- Closes a round opening on each side of a robot's head, and leaves a ring of light showing round its edge.
- Datum: the centre of the opening's rim, z outward.
- Light ring: its face is at z = 2.5, from radius 75 to 83. At least the outer 5 mm must stay visible.
- Lamp board: flat, radius 55 to 72, with its outward face at z = -6.4. It lies loose on the light ring's floor and has to be held there.
- Three clearance holes for 2.9 mm screws pass through floor and board on radius 63, at 90, 210 and 330 degrees. Screw heads seat at z = -10 and are reached from inside.
- It may stand out to z = 25. A palm may push on it.
- No mark may show on the painted face.
- 4,000 a year, both sides alike.

The face is a shallow dome, which resists a palm better than a flat disc of the same wall. It is injection moulded in ABS and painted; the wall is about 2.4 mm and the crown stands at z = 19.

The rim ends at radius 77. It lies on the light ring's inner 2 mm and leaves 6 mm lit.

Three bosses run down from the dome to z = -6.4, where they press the lamp board onto its floor. The same three screws thus hold disc, board and ring together, and none shows outside. Each boss is 5.6 to 5.9 mm across, with a hole tapering from 2.4 to 2.25 mm for the 2.9 mm screw.

The holes stop at z = 6.6. That leaves about 2 mm to the painted surface, much the same as the wall. Holes that stopped at z = 4.5 would leave about 4 mm. Such a solid root is nearly twice as thick as the wall and shrinks more as it cools, so three sink marks would show in the paint, where none is allowed. For the same reason a groove 1 mm wide and 0.5 mm deep runs round each boss's foot and thins the place where boss and wall meet. A screw 9.5 mm long ends at z = -0.5, still well clear of the face. Dome and bosses draw along z, in a mould without slides. For this the bosses' ends follow the dome, 1 mm inside its wall. Bosses that ended flat at z = 7 would be up to 0.4 mm short of the dome on the side toward the centre, and that slit would be an undercut.

CAD program (FreeCAD, mm):

```python
"""Side disc."""

import math
import FreeCAD as App
import Part
from FreeCAD import Vector

COLLAR_X = 194
RING_T = 2.5
DISC_R = 77
DISC_X = 213
BOARD_T = 1.6
RING_FLOOR = 184
RING_SCREW_R = 63


def polar(r, degrees):
    return r * math.cos(math.radians(degrees)), r * math.sin(math.radians(degrees))


def rod(a, b, d, d_end):
    """A cone from a to b."""
    a, b = Vector(*a), Vector(*b)
    return Part.makeCone(d / 2, d_end / 2, (b - a).Length, a, b - a)


def dome_radius(r, height):
    """The radius of the sphere whose cap has the radius r at its foot and this height."""
    return (r**2 + height**2) / (2 * height)


RING_DEPTH = COLLAR_X - RING_FLOOR
RING_SCREWS = [polar(RING_SCREW_R, a) for a in (90, 210, 330)]

rise = DISC_X - COLLAR_X
outer_radius = dome_radius(DISC_R, rise - (RING_T + 1))
inner_radius = dome_radius(DISC_R - 3, rise - 2.4 - RING_T)


def under(depth):
    """The room under the dome, and so deep into its wall."""
    return Part.makeSphere(inner_radius + depth, Vector(0, 0, rise - 2.4 - inner_radius))


disc = Part.makeCylinder(DISC_R, rise, Vector(0, 0, RING_T))
disc = disc.common(Part.makeSphere(outer_radius, Vector(0, 0, rise - outer_radius)))
disc = disc.cut(under(0))

seat = 2 + BOARD_T - RING_DEPTH
grooves = Part.makeCompound([rod((*p, seat), (*p, 9), 8.3, 7.8) for p in RING_SCREWS])
disc = disc.cut(under(0.5).common(grooves))  # grooves round the bosses' feet, against sink marks
bosses = Part.makeCompound([rod((*p, seat), (*p, 9), 5.6, 5.9) for p in RING_SCREWS])
disc = disc.fuse(under(1).common(bosses)).removeSplitter()
disc = disc.cut(Part.makeCompound([rod((*p, seat), (*p, 6.6), 2.4, 2.25) for p in RING_SCREWS]))

result = disc
Part.show(result)
```
